- The lower shell of a small radio-controlled airboat. It floats 840 g in at most 30 mm of water, with the centre of mass about 214 mm from the stern.
- Datum: x from the stern, y from the centreline, z from the lowest plane; mm.
- The deck is glued on. Its underside is at z 26.6 to x 222, then rises 5°. Under the cockpit (to x 295, y ±79) it is at z 16.1 at the stern, rising 1° forward.
- The deck's lip enters the rim by 4. Its outer faces are at y ±80.1 at z 0, flared 3°. It ends at x 421.5 (z 35), and at a transom face through x 10.8, z 3, raked 13°.
- The deck's skirt surrounds the rim, inside faces at y ±86.
- Inside, on a flat floor: servo tray, x 168 to 203, y −28 to −12; receiver case, x 205 to 261, y −36.5 to −0.5; flotation slabs.
- Pool water, grounding. 5,000 a year.

The shell needs a large flat bottom, a rim that fits the deck's lip and places for the loose units. I injection mould it in ABS with a 1.4 mm wall.

The bottom is 163 mm wide over its rounded chines and stays flat to x 360. The bow curve starts that late because the centre of mass lies at x 214 and the buoyancy of the level hull at about x 200, and a longer rake would move the buoyancy further aft. 840 cm³ over about 390 × 163 mm is 13 mm, so the boat draws about 14.5 mm with its strakes on a level keel. The 14 mm between mass and buoyancy, over a metacentric radius of about 390² / (12 × 13) = 975 mm, trim it by the bow by about 0.8°. It then draws about 17 mm at x 360, still within the 30 mm.

The sides flare 3° and the transom rakes 13°. The flare is also the mould's draft, and it tightens the rim on the tapered lip, with a 0.1 mm glue line. The top edge follows the deck's underside.

Five strakes, 4 mm wide and 1.5 mm deep, hold the flat bottom on course and lead the melt lengthwise. The sprue feeds a pad on the middle one at x 220.

Low fences, 2 mm high, place the tray and the receiver. The tray's front fence serves both.

The part in build123d (millimetres):

```python
"""Hull bottom."""

from functools import cache
from math import radians, tan
from build123d import *

UP = (Align.CENTER, Align.CENTER, Align.MIN)
DRAFT = 1
RUN_PLAY, GLUE_PLAY = 0.3, 0.2  # on the diameter, between mouldings
LENGTH, BEAM, WALL = 428, 175, 1.4
GUNWALE_Z, SHEER_X, SHEER_ANGLE, SHEER_R = 28, 222, 5, 400
COCKPIT_END, COCKPIT_HALF, COCKPIT_DRAFT = 294, 78, 8
FLOOR_Z, FLOOR_FALL = 17.5, 1  # at the stern; the floor falls aft by more than the boat trims by the bow
STRAKES, STRAKE_H, STRAKE_PITCH, STRAKE_W, STRAKE_X = 5, 1.5, 32, 4, 17
HULL_HALF, HULL_FLARE, CHINE_R = 81.6, 3, 4
TRANSOM_X, TRANSOM_RAKE = 9.6, 13
STEM_X, STEM_Z = 423, 34
RAKE_X = 360  # a bow this full keeps the boat's trim by the bow under 1 degree
HULL_FLOOR_Z = STRAKE_H + WALL
HULL_SPRUE_X = 220
FENCE_T, FENCE_H = 1.1, 2  # round the servo tray and the receiver
RUDDER_Y = 38
TILLER = 11
HORN = 9
ROD_Y = TILLER - RUDDER_Y
SERVO_X = 191
SERVO_Y = ROD_Y + HORN
SERVO_W = 12
SERVO_OFFSET = 5.5
TRAY_L = 35.4
TRAY_W = 16
TRAY_AT = (SERVO_X - SERVO_OFFSET, SERVO_Y, HULL_FLOOR_Z)
CASE_X = 233
CASE_Y = -18.5
CASE_L = 56
CASE_W = 36


def slope(angle):
    return tan(radians(angle))


def sheer_z(x):
    return GUNWALE_Z + max(x - SHEER_X, 0) * slope(SHEER_ANGLE)


FLOOR = Plane(Pos(0, 0, FLOOR_Z) * Rot(0, -FLOOR_FALL, 0))


def rod(a, b, d, end_d=None):
    """A round bar from a to b, tapered if it has an end diameter."""
    a, b = Vector(a), Vector(b)
    plane = Plane(a, z_dir=b - a)
    if end_d:
        return Solid.make_cone(d / 2, end_d / 2, (b - a).length, plane)
    return Solid.make_cylinder(d / 2, (b - a).length, plane)


@cache
def below_sheer(inset):
    with BuildPart() as part:
        with BuildSketch(Plane.XZ) as side:
            end = LENGTH + 60
            Polygon((-60, -40), (end, -40), (end, sheer_z(end) - inset), (SHEER_X, GUNWALE_Z - inset), (-60, GUNWALE_Z - inset), align=None)
            fillet(side.vertices().sort_by_distance((SHEER_X, GUNWALE_Z))[0], SHEER_R)
        extrude(amount=BEAM, both=True)
    return part.part


@cache
def cockpit(grow):
    """The well in the deck. It is open at the stern, where it drains."""
    with BuildPart() as part:
        with BuildSketch(FLOOR.offset(-grow)):
            with Locations((COCKPIT_END + grow, 0)):
                RectangleRounded(COCKPIT_END + 80, 2 * (COCKPIT_HALF + grow), 7 + grow, align=(Align.MAX, Align.CENTER))
        extrude(amount=40, taper=-COCKPIT_DRAFT)
        fillet(part.faces().sort_by(Axis.Z)[0].edges(), 1 + grow)
    return part.part


@cache
def hull_body(inset):
    """The hull's outside, or with the wall as inset the room in it; both run on above the rim."""
    bottom, top = STRAKE_H + inset, 60
    with BuildPart() as part:
        with BuildSketch(Plane.XZ) as side:
            with BuildLine():
                heel, stem = (TRANSOM_X + inset * 0.8, bottom), (STEM_X - inset, STEM_Z + inset * 0.6)
                TangentArc((RAKE_X, bottom), stem, tangent=(1, 0))
                Polyline(stem, (stem[0] + (top - stem[1]) * slope(HULL_FLARE), top), (heel[0] - (top - bottom) * slope(TRANSOM_RAKE), top), heel, (RAKE_X, bottom))
            make_face()
            fillet([side.vertices().sort_by_distance(corner)[0] for corner in (heel, stem)], CHINE_R + 1 - inset)
        extrude(amount=BEAM, both=True)
        with BuildSketch(Plane.YZ.offset(-20)):
            half = HULL_HALF - inset
            Trapezoid(2 * (half + 70 * slope(HULL_FLARE)), 70, 90 - HULL_FLARE, rotation=180, align=(Align.CENTER, Align.MAX))
        extrude(amount=LENGTH + 40, mode=Mode.INTERSECT)
        fillet([e for e in part.edges() if abs(e.center().Y) > half - 1 and e.center().Z < top - 1], CHINE_R - inset)
    return part.part


@cache
def above_hull():
    """All that lies above the hull's rim, which follows the underside of the deck."""
    with BuildPart() as part:
        with Locations((LENGTH / 2, 0, 0)):
            Box(LENGTH + 100, BEAM + 100, 100, align=UP)
        add(below_sheer(WALL), mode=Mode.SUBTRACT)
        add(cockpit(WALL))
    return part.part


with BuildPart() as part:
    add(hull_body(0))
    add([hull_body(WALL), above_hull()], mode=Mode.SUBTRACT)
    # strakes keep the flat bottom on course and lead the melt
    with BuildSketch(Plane.XY.offset(STRAKE_H)):
        with Locations((STRAKE_X, 0)), GridLocations(0, STRAKE_PITCH, 1, STRAKES):
            SlotOverall(RAKE_X - 1 - STRAKE_X, STRAKE_W, align=(Align.MIN, Align.CENTER))
    extrude(amount=-STRAKE_H, taper=20)
    add(rod((HULL_SPRUE_X, 0, STRAKE_H), (HULL_SPRUE_X, 0, 0), 8, 6.4))  # the sprue's pad
    # fences that place the servo tray and the receiver; the tray's front one serves both
    tray_x, tray_y = TRAY_L / 2 + (GLUE_PLAY + FENCE_T) / 2, TRAY_W - SERVO_W / 2 + (GLUE_PLAY + FENCE_T) / 2
    with BuildSketch(Plane.XY.offset(HULL_FLOOR_Z)):
        with Locations(TRAY_AT[:2]):
            with GridLocations(2 * tray_x, 0, 2, 1):
                Rectangle(FENCE_T, SERVO_W)
            with Locations((0, -tray_y)):
                Rectangle(TRAY_L - 6, FENCE_T)
        with Locations((CASE_X, CASE_Y)):
            with Locations(((CASE_L + FENCE_T + RUN_PLAY) / 2, 0)):
                Rectangle(FENCE_T, SERVO_W)
            with GridLocations(0, CASE_W + FENCE_T + RUN_PLAY, 1, 2):
                Rectangle(30, FENCE_T)
    extrude(amount=FENCE_H, taper=2 * DRAFT)

result = part.part
```
